- End foot for a spray drone's landing skid; the drone stands on four of them.
- The skid is a plain aluminium tube, 20 mm outside, lying level with its axis 15 mm above the ground.
- The foot closes the tube's open end against mud and water. The tube has at least 100 mm free behind its end.
- Each foot takes about 280 N in a firm landing and 510 N in the hardest, and should grip wet ground and truck beds.
- Sun, fertiliser, pesticide and hosing.
- Worn feet are changed by hand, with no loose fasteners.
- 8,000 a year.

EPDM stands up to sun, water and farm chemicals, and rubber can hold itself on. The bore is 19 mm for a 20 mm tube, so the foot grips by stretch alone over 54 mm of length. A wider mouth starts it onto the tube, and a 5 mm closed end keeps mud out.

The ground is 15 mm from the tube's axis, so the foot has two bands of 15 mm radius, with 5 mm of rubber under the metal. Grooves of 13 mm radius set them off, and their edges are rounded by 1.5 mm. The bands lie near the closed end, which sets the drone's stance as long as the skid allows. Toward the mouth the sleeve tapers to a thin lip.

It is pressed between two halves round a core pin and stripped off.

The part in build123d (millimetres):

```python
"""Skid foot, stood on its mouth: z runs along the skid's axis, from the mouth at 0 to the closed end."""

from build123d import *

SKID_Z = 15
SKID_D = 20
FOOT_L = 59
FOOT_END = 5


def outline(points, plane=Plane.XY, radius=0):
    with BuildSketch(plane) as sketch:
        Polygon(*points, align=None)
        if radius:
            fillet(sketch.vertices(), radius)
    return sketch.sketch


def turned(profile, plane=Plane.XY, mode=Mode.ADD):
    """Revolves a profile of (radius, height) about the plane's normal."""
    section = outline(profile, Plane(plane.origin, x_dir=plane.x_dir, z_dir=-plane.y_dir))
    revolve(section, Axis(plane.origin, plane.z_dir), mode=mode)


r, bore = SKID_Z, SKID_D / 2 - 0.5
with BuildPart() as foot:
    turned([(bore + 0.6, 0), (11.7, 0), (14.2, 27), (13, 28), (13, 30), (r, 31.5), (r, 41), (13, 42.5), (13, 44.5), (r, 46), (r, 54), (11.5, FOOT_L), (0, FOOT_L),
            (0, FOOT_L - FOOT_END), (bore, FOOT_L - FOOT_END), (bore, 2)])
    fillet([e for e in foot.edges().filter_by(GeomType.CIRCLE) if e.radius > 14], 1.5)

result = foot.part
```
